A motor behind a robot's elbow drives the tool axis through a long shaft, which runs inside a turning tube of Ø25.4 bore. Distances run back from the point where the shaft's axis meets that of the next gear. A spiral mitre gear with a Ø12 bore and a 4 mm key sits at 16 to 31 mm, a 12 x 17 x 2 shim at 31 to 33, a 12 x 28 x 8 bearing at 33 to 41, a 16 x 26 x 7 lip seal at 42 to 49, and a 17 x 26 x 5 bearing at 586 to 591. The motor's splined hub (14 teeth, module 1) covers 636 to 666 mm and must allow for length tolerances. The shaft turns at up to 3,400 rpm and carries 10 N·m at peak. We make 300 a year.

Whirling, not torque, sets the diameter. On bearings about 550 mm apart, a Ø19.05 steel shaft whirls near 7,500 rpm, over twice its top speed, and it still leaves 3 mm all round in the tube. That is a stock size of ground bar, so the long middle stays as bought and only the ends are turned.

The steps fall toward each end, so every ring slides on from its own side. The Ø16 spline passes through the rear bearing, which is pressed against the Ø19.05 shoulder. It is hobbed 30 mm long, slides in its hub, and has a coned tip that finds the teeth.

The weakest place is the keyway at the gear. With 9.5 mm of core left, 10 N·m gives about 60 MPa of shear. The teeth also push the overhung gear, about 12 mm ahead of the keyway's inner end: sideways with 10 N·m / 17.2 mm = 580 N and, at the usual spiral of 35°, with up to 470 N along the shaft and 105 N outward. That bends the shaft with 580 N x 12 mm = 7 N·m and, square to it, 470 N x 17.2 mm + 105 N x 12 mm = 9.3 N·m. The two make 11.6 N·m, which adds about 140 MPa of bending. Together that is worth about 170 MPa, which 42CrMo4 still carries. The Ø16 track under the lip seal is induction hardened and ground against wear. An M4 thread in the front end holds the gear.

The part in CadQuery (millimetres):

```python
"""Inner shaft. Z runs along it toward the mitre gear.

The point where the two axes meet lies at z = 806 (APEX); distances back from it count down from there."""

import math
import cadquery as cq

FOREARM = 1020  # from z = 0, level with the elbow's hinge, to the wrist centre
LEAD_IN = 0.8
KEY_W, KEY_H, KEY_SHAFT = 4, 4, 2.5
BEARINGS = {"6001": (12, 28, 8), "6803": (17, 26, 5)}
SEALS = {16: (26, 7)}  # DIN 3760 lip seals by shaft: outside, width


def polar(r, angle):
    return r * math.cos(math.radians(angle)), r * math.sin(math.radians(angle))


SPLINE_MODULE, INNER_SPLINE, SPLINE_L, RUN_OUT = 1, 14, 30, 15
SHAFT_REAR = 213
INNER_REAR = 143
INNER_D = 19.05
CROSS = -214  # the bevel gears' axis, behind the wrist centre
SHIM = 2  # behind a mitre gear, chosen to set its mesh
MITRE_FRONT, MITRE_BACK = 16, 31
POINT = math.tan(math.radians(20))  # of a 140 degree drill


def half_tooth(module, teeth, r, backlash):
    """Half the angle that an involute tooth takes at radius r."""
    involute = lambda a: math.tan(a) - a
    base = module * teeth / 2 * math.cos(math.radians(20))
    return (math.pi / 2 - backlash / module) / teeth + involute(math.radians(20)) - involute(math.acos(min(base / r, 1)))


BACKLASH = 0.1  # flanks are hobbed and hardened but not ground, for want of a gear grinder


def tooth_spaces(module, teeth, start, length):
    """The room between involute teeth of 20 degrees, the first on the x axis."""
    pitch = module * teeth / 2
    root, radii = pitch - 1.25 * module, [pitch + module * k for k in (-0.85, -0.4, 0, 0.5, 1)]
    flank = [(r, math.degrees(half_tooth(module, teeth, r, BACKLASH))) for r in radii]
    foot = min(flank[0][1] + math.degrees(0.22 * module / root), 170 / teeth)
    outline = cq.Workplane("XY", origin=(0, 0, start)).circle(module * (teeth / 2 + 2)).moveTo(*polar(root, -foot))
    for k in range(teeth):
        a = 360 * k / teeth
        up, down = [polar(r, a - w) for r, w in flank], [polar(r, a + w) for r, w in flank[::-1]]
        if k:
            outline = outline.lineTo(*polar(root, a - foot))
        outline = (
            outline.spline(up, includeCurrent=True)
            .threePointArc(polar(radii[-1], a), down[0])
            .spline([*down[1:], polar(root, a + foot)], includeCurrent=True)
        )
    return outline.close().extrude(length)


C = 0.5
TIP = SPLINE_MODULE * (INNER_SPLINE / 2 + 1)
NECK = SPLINE_MODULE * (INNER_SPLINE - 2.6)
APEX = FOREARM + CROSS
CIRCLIP_AT = APEX - MITRE_BACK - SHIM
INNER_SHOULDER, INNER_FRONT = CIRCLIP_AT - BEARINGS["6001"][2], APEX - MITRE_FRONT - 0.5
INNER_TRACK = 16  # a lip seal behind that bearing closes the tube
INNER_SEAL = INNER_SHOULDER - 1 - SEALS[INNER_TRACK][1]
TRACK_FROM = INNER_SEAL - 3
TAIL_BEARING = SHAFT_REAR + 2
INNER_NECK = INNER_REAR + SPLINE_L
TAIL_SHOULDER = TAIL_BEARING + BEARINGS["6803"][2]
INNER_SHAFT = [
    (0, INNER_REAR), (TIP - 3, INNER_REAR), (TIP, INNER_REAR + 3), (TIP, TAIL_BEARING - 1),
    (8.505, TAIL_BEARING), (8.505, TAIL_SHOULDER), (INNER_D / 2, TAIL_SHOULDER),
    (INNER_D / 2, TRACK_FROM), (INNER_TRACK / 2, TRACK_FROM),
    (INNER_TRACK / 2, INNER_SHOULDER - LEAD_IN), (INNER_TRACK / 2 - LEAD_IN, INNER_SHOULDER),
    (6, INNER_SHOULDER), (6, INNER_FRONT - C), (6 - C, INNER_FRONT), (0, INNER_FRONT),
]
SMALL_KEY = 24

shaft = cq.Workplane("XZ").polyline(INNER_SHAFT).close().revolve(360, (0, 0, 0), (0, 1, 0))

# Room for the hob to run out behind the spline
neck = cq.Workplane("XY", origin=(0, 0, INNER_NECK)).circle(NECK / 2 + 4).circle(NECK / 2).extrude(RUN_OUT)
shaft = shaft.cut(neck).cut(tooth_spaces(SPLINE_MODULE, INNER_SPLINE, INNER_REAR, SPLINE_L))

keyway = cq.Workplane("YZ", origin=(6 - KEY_SHAFT, 0, APEX - SMALL_KEY)).slot2D(10, KEY_W, 90).extrude(KEY_H)
shaft = shaft.cut(keyway)

# M4, 12 deep, in the front end
THREAD_R, CORE_R, THREAD_DEPTH = 4 / 2, 3.3 / 2, 12
DRILLED = THREAD_DEPTH + 2.5 * 0.7
thread = (
    cq.Workplane("XZ", origin=(0, 0, INNER_FRONT))
    .polyline([
        (0, -DRILLED - CORE_R * POINT), (CORE_R, -DRILLED), (CORE_R, -THREAD_DEPTH),
        (THREAD_R, -THREAD_DEPTH), (THREAD_R, 0), (0, 0),
    ])
    .close()
    .revolve(360, (0, 0, 0), (0, 1, 0))
)
result = shaft.cut(thread)
```
